The body joins a BT50 spindle to a cutter's collet. Sizes in mm; z forwards from the gauge line.
- Spindle, JIS B 6339: 7:24 taper, 69.85 at z 0, back to z −101.8. Flange 100, z 3 to 38; 60° groove 15 wide at z 23.2, root 85. Two opposite slots 25.7 wide, 31 long from the flange's back, floors 35.4 off axis.
- Stud: M24, 47 deep; pilot 25, 13 deep; brings coolant.
- Collet: 8° a side, 40 across at z 130.3, 39 deep.
- Nut: M50x1.5 from z 115; 65 skirt bore from z 105, moving back 4.4.
- Stop screw: M22x1.5, head 23.5 by 6, face at z 80 to 105. Behind the face, thread ends at 42, seal for 18 bore at 77, tail at 81.
- Shanks to 26; 3 kN sideways at z 210.
- Under 85 across ahead of flange.
- 2,000 a year; only grinding after hardening.

The taper must resist wear while the core takes cutting shocks, so I turn the body from 20MnCr5 and carburise it. All holes, threads and slots come first; then taper and collet seat are ground. A relief at z 0 to 3 lets the taper's wheel run out.

The nose is 76 across, which keeps its own bending under 3 kN to about 0.011 at the tip. It ends at z 99.5, 1.1 short of the nut's rim at full travel. Ahead of it a 64.5 neck runs inside the skirt with 0.25 a side.

Behind the seat, a 29 well clears 26 shanks. Its floor at z 74 stops the 6 thick screw head with the face at z 80. The M22 thread runs 37 deep, which takes the screw's whole thread at z 80; at z 105, 9 of full thread still holds. The reamed 18 bore, z −3 to 30, keeps the seal covered throughout. A 17.75 passage carries coolant from the stud.

The model, in CadQuery:

```python
"""Body."""

from math import radians, tan
import cadquery as cq

GAUGE_D, TAPER_L, TAPER = 69.85, 101.8, 7 / 24
FLANGE_D, FLANGE_BACK, FLANGE_FRONT = 100, 3, 38
VEE_Z, VEE_W, VEE_ROOT_D, VEE_SLOPE = 23.2, 15, 85, tan(radians(30))
KEY_W, KEY_FLOOR, KEY_L = 25.7, 35.4, 31  # the standard's least length, from the flange's back
RUNOUT_D = 69  # the taper's wheel runs out here
STUD_D, STUD_PITCH, STUD_TAPPED, STUD_DRILLED = 24, 3, 47, 58  # M24 for a BT50 pull stud
PILOT_D, PILOT_DEPTH = 25, 13  # centres the pull stud
PASSAGE_D = 17.75  # for coolant and the stop screw's key
EDGE, BREAK, ROOT = 1, 0.5, 0.5  # chamfers, and the radius at shoulders and slot floors
POINT = 140  # angle at the bottom of drilled holes
NOSE_D, NOSE_END, NOSE_FILLET, NOSE_CHAMFER = 76, 99.5, 4, 2.5
NECK_D, FRONT = 64.5, 145  # FRONT: the faces of nut and collet
NECK_END = 109  # under the nut
THREAD_D, PITCH = 50, 1.5  # M50 x 1.5
RELIEF_W, RELIEF_DEPTH = 3, 1.1  # at the ends of outside threads and of the taper
SEAT_D, SEAT_SLOPE = 40, tan(radians(8))
WELL_D, WELL_FLOOR = 29, 74  # room for the shank's end
STOP_D, STOP_TAPPED, STOP_DRILLED = 22, 37, 42  # M22 x 1.5, below the well's floor
SEAL_D, SEAL_END, LEAD_D, LEAD_ANGLE = 18, -3, 20, 60  # reamed for the stop screw's O-ring, with a lead-in
COLLET_GAUGE = 14.7
MOUTH = FRONT - COLLET_GAUGE  # the open collet lies in its seat
SEAT_END = MOUTH - (SEAT_D - WELL_D) / 2 / SEAT_SLOPE
VEE_ROOT_W = VEE_W - (FLANGE_D - VEE_ROOT_D) * VEE_SLOPE
KEY_END = FLANGE_BACK + KEY_L


def taper_r(z):
    """Radius of the 7:24 taper."""
    return (GAUGE_D + z * TAPER) / 2


def seat_r(depth):
    """Radius of the 8 degree cone, so far behind the seat's mouth."""
    return SEAT_D / 2 - depth * SEAT_SLOPE


def drill_tip(d, point=POINT):
    """Length of a drill's point."""
    return d / 2 / tan(radians(point / 2))


def corner(r, z):
    """Selects the corner of a sketch at that place."""
    return cq.selectors.NearestToPointSelector((r, z, 0))


def drilled(d, depth, point=POINT):
    """A drilled hole, down from the origin; depth is that of the full diameter."""
    return (
        cq.Workplane("XZ")
        .polyline([(0, 0), (0, -depth - drill_tip(d, point)), (d / 2, -depth), (d / 2, 0)])
        .close()
        .revolve(360, (0, 0, 0), (0, 1, 0))
    )


rim, nose, neck, major, tip = FLANGE_D / 2, NOSE_D / 2, NECK_D / 2, THREAD_D / 2, taper_r(EDGE - TAPER_L)

# Taper, flange, nose, neck and thread
outline = (
    cq.Sketch()
    .polygon([
        (0, -TAPER_L), (tip - EDGE, -TAPER_L), (tip, EDGE - TAPER_L), (taper_r(FLANGE_BACK), FLANGE_BACK),
        (rim - EDGE, FLANGE_BACK), (rim, FLANGE_BACK + EDGE), (rim, FLANGE_FRONT - EDGE), (rim - EDGE, FLANGE_FRONT),
        (nose, FLANGE_FRONT), (nose, NOSE_END - NOSE_CHAMFER), (nose - NOSE_CHAMFER, NOSE_END),
        (neck, NOSE_END), (neck, NECK_END - BREAK), (neck - BREAK, NECK_END),
        (major, NECK_END), (major, MOUTH - RELIEF_DEPTH), (major - RELIEF_DEPTH, MOUTH), (0, MOUTH),
        (0, -TAPER_L),
    ])
    .vertices(corner(nose, FLANGE_FRONT)).fillet(NOSE_FILLET).reset()
    .vertices(corner(neck, NOSE_END)).fillet(ROOT).reset()
    # Groove for the tool changer
    .polygon([
        (rim, VEE_Z - VEE_W / 2), (rim, VEE_Z + VEE_W / 2), (VEE_ROOT_D / 2, VEE_Z + VEE_ROOT_W / 2),
        (VEE_ROOT_D / 2, VEE_Z - VEE_ROOT_W / 2), (rim, VEE_Z - VEE_W / 2),
    ], mode="s")
    # Round reliefs behind the flange and at the thread's end
    .push([
        (RUNOUT_D / 2 + RELIEF_W, FLANGE_BACK - RELIEF_W / 2),
        (major - RELIEF_DEPTH + RELIEF_W, NECK_END + RELIEF_W / 2),
    ])
    .slot(RELIEF_W, RELIEF_W, mode="s")
    .reset()
)
body = cq.Workplane("XZ").placeSketch(outline).revolve(360, (0, 0, 0), (0, 1, 0))

# Collet seat, well, the stop screw's thread and bore; pilot and thread for the pull stud
bores = (
    cq.Sketch()
    .polygon([
        (0, MOUTH), (0, WELL_FLOOR - STOP_TAPPED), (STOP_D / 2, WELL_FLOOR - STOP_TAPPED), (STOP_D / 2, WELL_FLOOR),
        (WELL_D / 2, WELL_FLOOR), (WELL_D / 2, SEAT_END), (seat_r(BREAK), MOUTH - BREAK),
        (seat_r(BREAK) + BREAK, MOUTH), (0, MOUTH),
    ])
    .vertices(corner(WELL_D / 2, WELL_FLOOR)).fillet(ROOT).reset()
    .polygon([
        (0, -TAPER_L), (PILOT_D / 2 + EDGE, -TAPER_L), (PILOT_D / 2, EDGE - TAPER_L), (PILOT_D / 2, PILOT_DEPTH - TAPER_L),
        (STUD_D / 2, PILOT_DEPTH - TAPER_L), (STUD_D / 2, STUD_TAPPED - TAPER_L), (0, STUD_TAPPED - TAPER_L),
        (0, -TAPER_L),
    ])
)
body = (
    body
    .cut(cq.Workplane("XZ").placeSketch(bores).revolve(360, (0, 0, 0), (0, 1, 0)))
    .cut(drilled(STOP_D - PITCH, STOP_DRILLED).translate((0, 0, WELL_FLOOR)))
    .cut(drilled(LEAD_D, STOP_DRILLED, LEAD_ANGLE).translate((0, 0, WELL_FLOOR)))
    .cut(
        drilled(STUD_D - STUD_PITCH, STUD_DRILLED)
        .rotate((0, 0, 0), (1, 0, 0), 180)
        .translate((0, 0, -TAPER_L))
    )
    .cut(cq.Workplane("XY", origin=(0, 0, SEAL_END)).circle(SEAL_D / 2).extrude(WELL_FLOOR - SEAL_END))
    .cut(cq.Workplane("XY").circle(PASSAGE_D / 2).extrude(FRONT, both=True))
)

# Drive slots
slot = (
    cq.Workplane("XZ", origin=(0, -KEY_FLOOR, 0))
    .slot2D(2 * KEY_END, KEY_W, 90)
    .extrude(KEY_W)
    .faces(">Y")
    .edges()
    .fillet(ROOT)
)
for angle in (0, 180):
    body = body.cut(slot.rotate((0, 0, 0), (0, 0, 1), angle))

result = body
```
